The pressure between two wire feed rollers comes from an extension spring, which a knob stretches by turning a disc. This post stands on the disc and holds the spring's hook. Heights count from the disc's face.

- Disc: an M5 hole 5 mm off its axis, drilled 9 mm deep, with full thread to 7.4 mm.
- Spring: 11 mm outside diameter, 1.4 mm wire. It pulls parallel to the disc at a height of 14 mm, so its coils begin at 8.5 mm.
- Pull: at most 10 N + 1.5 N/mm × 36.6 mm = 65 N.
- Motion: the disc turns without end, in clicks. The hook must swing round the post and stay at its height.
- Fitting: with a spanner, once the disc is in the machine. A plate stands 47 mm behind the disc.
- Place: indoors, behind covers.
- Quantity: two per machine, 1,000 a year.

A hook that wanders along its post would pull the spring askew, so the post has a groove 3 mm across and 2 mm wide, centred at 14 mm. The 1.4 mm wire lies in it, and 3 mm of full 5 mm diameter beyond keeps the hook on.

Below the neck, an 8 mm body gives a broad shoulder against the disc. It ends at 7 mm, 1.5 mm short of the coils, and has two flats 7 mm apart for the spanner.

The M5 end reaches 6.2 mm into the disc, so the shoulder seats before the full thread runs out at 7.4 mm. A 3.8 mm relief under the shoulder lets the thread run out. It is the weakest section: if the shoulder carried nothing, 65 N × 15 mm / 5.4 mm³ would give about 180 MPa, which C45 bears.

All of it is round except the flats, so I turn it from bar, mill the flats and blacken it.

CAD program (CadQuery, mm):

```python
"""Crank post."""

import cadquery as cq

SIDES = (1, -1)  # of the post, one flat on each
DISC_Y = 45
SPRING_Y = 59
POST_BODY, POST_FLATS, POST_NECK, POST_GROOVE = 8, (7, 5), 5, (3, 2)  # across and long
POST_NECK_Y = (52, 63)
DISC_THREAD = 6.2
EDGE = 0.5
SHOULDER_EDGE = 0.3

top, end = [y - DISC_Y for y in POST_NECK_Y]
near = SPRING_Y - DISC_Y - POST_GROOVE[1] / 2
far = near + POST_GROOVE[1]
thread_r, undercut_r = 5 / 2, 3.8 / 2
body_r, neck_r, groove_r = POST_BODY / 2, POST_NECK / 2, POST_GROOVE[0] / 2

# Half a section, as (radius, z), to revolve about z.
profile = [
    (0, -DISC_THREAD),
    # thread and its undercut
    (thread_r - EDGE, -DISC_THREAD),
    (thread_r, -DISC_THREAD + EDGE),
    (thread_r, -1.2),
    (undercut_r, -1.2),
    (undercut_r, 0),
    # body
    (body_r - SHOULDER_EDGE, 0),
    (body_r, SHOULDER_EDGE),
    (body_r, top - SHOULDER_EDGE),
    (body_r - SHOULDER_EDGE, top),
    # neck with the spring groove
    (neck_r, top),
    (neck_r, near - SHOULDER_EDGE),
    (neck_r - SHOULDER_EDGE, near),
    (groove_r, near),
    (groove_r, far),
    (neck_r - SHOULDER_EDGE, far),
    (neck_r, far + SHOULDER_EDGE),
    (neck_r, end - EDGE),
    (neck_r - EDGE, end),
    (0, end),
]
post = cq.Workplane("XZ").polyline(profile).close().revolve(360, (0, 0), (0, 1))

# spanner flats
flats = (
    cq.Workplane("XY", origin=(0, 0, top - POST_FLATS[1]))
    .pushPoints([(s * (POST_FLATS[0] + POST_BODY) / 2, 0) for s in SIDES])
    .rect(POST_BODY, POST_BODY)
    .extrude(POST_FLATS[1])
)

result = post.cut(flats)
```
